Beams and bricks in a construction toy need a connector that a child can push in and pull out. In two places it is also the pivot of a guard, which must stay wherever it is turned.

- It joins two pieces face to face. Each is 7.8 mm thick, with a gap of 0.2 mm between them. Measure from the middle of the gap.
- Each has a through hole, 4.9 mm at its middle and drafted to 4.98 toward both ends, where it is counterbored to 6.2 across and 0.8 deep.
- The pieces are ABS, but the guard is acetal.
- Nothing may stand out past the outer faces, 7.9 mm either way.
- The guard weighs about 5 g, with its centre 8 mm from the pivot. It must hold at any angle, yet turn under a finger.
- Either end may go in first.
- 160,000 a year.

The guard's weight turns the pivot with only 0.005 × 9.8 × 8 = 0.4 N mm, so light friction is enough. Each end is split by a 1.4 mm slot into two legs. Ribs on the legs, 5.1 mm across, press about 0.08 mm a side into the hole. I estimate 6 N a leg, so 2 × 6 × 0.3 × 2.5 = 9 N mm: some twenty times the weight, and still easy for a finger. It has to be tested.

Acetal suits legs that spring on every build and slide on ABS. Against the acetal guard it may squeak and wear a little, which a guard turned now and then by hand can bear. The shank is 4.7 mm with a 3 mm bore, which leaves legs 0.85 mm thick that can bend.

A narrow barb on each leg, 5.5 mm across and ramped both ways, snaps into the outer counterbore and lets go under a firm pull. The middle collar, 5.9 across and 1.8 thick, sinks into the two facing counterbores and stops the pin halfway. Both ends are alike, and the pin is 15.8 mm long, flush with both faces only when it sits exactly in the middle. The collar keeps it there: it reaches 0.9 mm from the middle, and the counterbores' floors lie at 0.1 + 0.8 = 0.9. A collar 1.4 mm thick would let a pin pushed home stand 0.2 mm out of one face.

CAD program (CadQuery, mm):

```python
"""Pin."""

import math
import cadquery as cq

PITCH = 8
GAP = 0.1  # each side face stands back from the grid
DRAFT = 0.5
SLOPE = math.tan(math.radians(DRAFT))
HOLE_D = 4.9
AXLE_D = HOLE_D - 2 * GAP  # the pin's shank: 0.2 under the hole, so that only the ribs press in it
BEAD_RAMP = 0.6
COLLAR_D, COLLAR_H = 5.9, 0.9  # half the collar's thickness: it meets the counterbores' floors, so that neither end stands out
PIN_BORE, PIN_SLOT_W, PIN_SLOT_L = 3, 1.4, 6.9
PIN_LIP_D, PIN_LIP_W, PIN_LIP_H, PIN_LIP_BACK = 5.5, 2.4, 0.7, 0.2  # stands 0.3 over the hole, and catches 0.1 with the leg on its ribs
PIN_RIB_D, PIN_RIB_FLATS, PIN_RIB_FROM, PIN_RIB_L = 5.1, 3.9, 4.4, 2.6  # friction ribs: each leg springs on them with 6 N, and the pin turns with 0.01 N m


def spun(*points):
    """A solid of revolution about z from (radius, z) points."""
    return cq.Workplane("XZ").polyline(points).close().revolve(360, (0, 0, 0), (0, 1, 0))


def friction_ribs():
    """Four ribs along z that press in a pin hole. They are the corners of a square, so that both mould halves draw off them."""
    r, crest, end = AXLE_D / 2, PIN_RIB_D / 2, PIN_RIB_FROM + PIN_RIB_L
    ring = spun((r - GAP, PIN_RIB_FROM), (r, PIN_RIB_FROM), (crest, PIN_RIB_FROM + BEAD_RAMP), (crest, end - BEAD_RAMP), (r, end), (r - GAP, end))
    return ring.intersect(cq.Workplane("XY").box(PIN_RIB_FLATS, PIN_RIB_FLATS, PITCH, centered=(True, True, False)))


def snap_end(units, friction=True):
    """One side of a pin along +z, from its collar's middle to its split end. Each leg has a narrow barb, ramped both ways. Only the legs carry friction ribs: a long pin's closed middle is smooth."""
    end, r, lip = units * PITCH - GAP, AXLE_D / 2, PIN_LIP_D / 2
    body = spun((PIN_BORE / 2 - SLOPE * end, 0), (COLLAR_D / 2, 0), (COLLAR_D / 2, COLLAR_H), (r, COLLAR_H), (r, end), (PIN_BORE / 2, end))
    crest = end - PIN_LIP_H + PIN_LIP_BACK
    ring = spun((r - GAP, end - PIN_LIP_H), (r, end - PIN_LIP_H), (lip, crest), (lip, crest + GAP / 2), (r, end), (r - GAP, end))
    barbs = ring.intersect(cq.Workplane("XY").box(PIN_LIP_W, 2 * lip + 1, 2 * end + 1))
    side = body.union(barbs)
    if friction:
        side = side.union(friction_ribs().translate((0, 0, (units - 1) * PITCH)))
    slot = (
        cq.Workplane("YZ")
        .center(0, end)
        .slot2D(2 * PIN_SLOT_L, PIN_SLOT_W, 90)
        .extrude(COLLAR_D, both=True)
    )
    return side.cut(slot)


units = 1

short, long = snap_end(1), snap_end(units)

result = short.rotate((0, 0, 0), (0, 1, 0), -90).union(long.rotate((0, 0, 0), (0, 1, 0), 90))
```
